A guitar's vibrato arm plugs into its bridge, and this piece guides it at the top. Datum: the upper face of the bridge's steel block. A 2.5 mm plate lies on that face, with an 8.4 mm hole. The block has a 7.9 mm bore, 14.6 deep. A loose friction sleeve 10 mm long stands on the bore's floor, and your piece must keep it from climbing out.

The arm's shank is 5.5 mm and passes through to a second guide, which ends 24 mm below the datum. A heavy hand puts 60 N on the arm's end, 150 mm out. Players fit and remove the arm without looking. The nearest saddle's side is 7.1 mm from the arm's axis. Sweaty hands; 400 a year.

The hand's 60 N at 150 mm is 9 N·m, and two guides share it as a couple. The further apart they are, the smaller the force. A collar 4 mm high on top of the plate stretches the guided length to about 30 mm, so each guide takes 300 N.

The collar is 11 mm across, which clears the saddle by 1.6. Below it an 8 mm stem, 7 mm long, passes the plate and presses 4.5 mm into the block's 7.9 bore on its knurl. It ends 0.1 mm above the sleeve and traps it without squeezing it.

The 5.6 mm bore gives the shank 0.1 of play. A mouth countersunk to 6.8 lets the arm find its way in. The stem's tip is chamfered to start the press fit. It is turned from free-cutting steel and chromed.

The part in CadQuery (millimetres):

```python
"""Arm socket. Guides the arm's shank and keeps the sleeve in.

Z = 0 is the plate's upper face, where the collar sits, 2.5 above the block's upper face."""

import cadquery as cq

SOCKET_D = 11
SOCKET_H = 4
SOCKET_MOUTH = 6.8
SOCKET_STEM = 8
SOCKET_L = 7
ARM_BORE = 5.6

r, t = SOCKET_D / 2, SOCKET_STEM / 2
socket = (
    cq.Workplane("XZ")
    .polyline([
        (0, -SOCKET_L), (t - 0.4, -SOCKET_L), (t, 0.4 - SOCKET_L), (t, 0),
        (r, 0), (r, SOCKET_H - 1), (r - 1, SOCKET_H), (0, SOCKET_H),
    ])
    .close()
    .revolve(360, (0, 0), (0, 1))
    .faces(">Z").workplane(origin=(0, 0, SOCKET_H))
    .cskHole(ARM_BORE, SOCKET_MOUTH, 90)
)

result = socket
```
